We need a prop for a cable conduit on a robot's platform. The conduit is a steel pipe 48 mm across that runs level above a steel beam, with its axis 175 mm over the beam's flat top and right above the beam's middle. The top is 120 mm wide. Near its open end the pipe needs one support.

People will step on it: allow for 1 kN down and 500 N sideways at the pipe's axis. The platform is a welded frame and is painted afterwards. One per robot, 300 a year.

Beam and pipe are both steel in a welded frame, so a plain bar welded at both ends is the cheapest prop. It is S235 round bar of 28 mm, sawn square to 151 mm: the 175 mm to the pipe's axis less its radius of 24.

The sideways kick decides the diameter. At the foot it gives 500 x 175 = 87,500 N mm on a section modulus of 2,155 mm³, or 41 MPa, well below the 225 at which S235 yields in a bar this thick.

The top stays flat. Under the round pipe it leaves a gap that grows to 4.5 mm at the bar's edge, and the weld fills that. A cope to fit the pipe would cost another operation for nothing.

The part in build123d (millimetres):

```python
"""Pipe post."""

from build123d import *

def broken(profile, edge=0.5):
    """A turned outline (r, z), anticlockwise, with its outer corners chamfered; a third number is that corner's own chamfer."""
    points = []
    for before, corner, after in zip([profile[-1], *profile], profile, [*profile[1:], profile[0]]):
        a, p, b = (Vector(*q[:2]) for q in (before, corner, after))
        size = corner[2] if len(corner) > 2 else edge
        back, on = (a - p).normalized(), (b - p).normalized()
        if size and p.X > 0 and on.cross(back).Z > 0.9:
            points += [tuple(p + back * size)[:2], tuple(p + on * size)[:2]]
        else:
            points.append(corner[:2])
    return points


def sleeve(bore, outside, z0, z1):
    return [(bore / 2, z0), (outside / 2, z0), (outside / 2, z1), (bore / 2, z1)]


PIPE_D = 48
PIPE_RISE = 175
PIPE_POST_D = 28
profile = sleeve(0, PIPE_POST_D, 0, PIPE_RISE - PIPE_D / 2)
edge = 0
plane = Plane.XY

with BuildPart() as part:
    with BuildSketch(Plane.XZ):
        Polygon(*broken(profile, edge), align=None)
    revolve(axis=Axis.Z)

result = part.part if plane is Plane.XY else part.part.moved(plane.location)
```
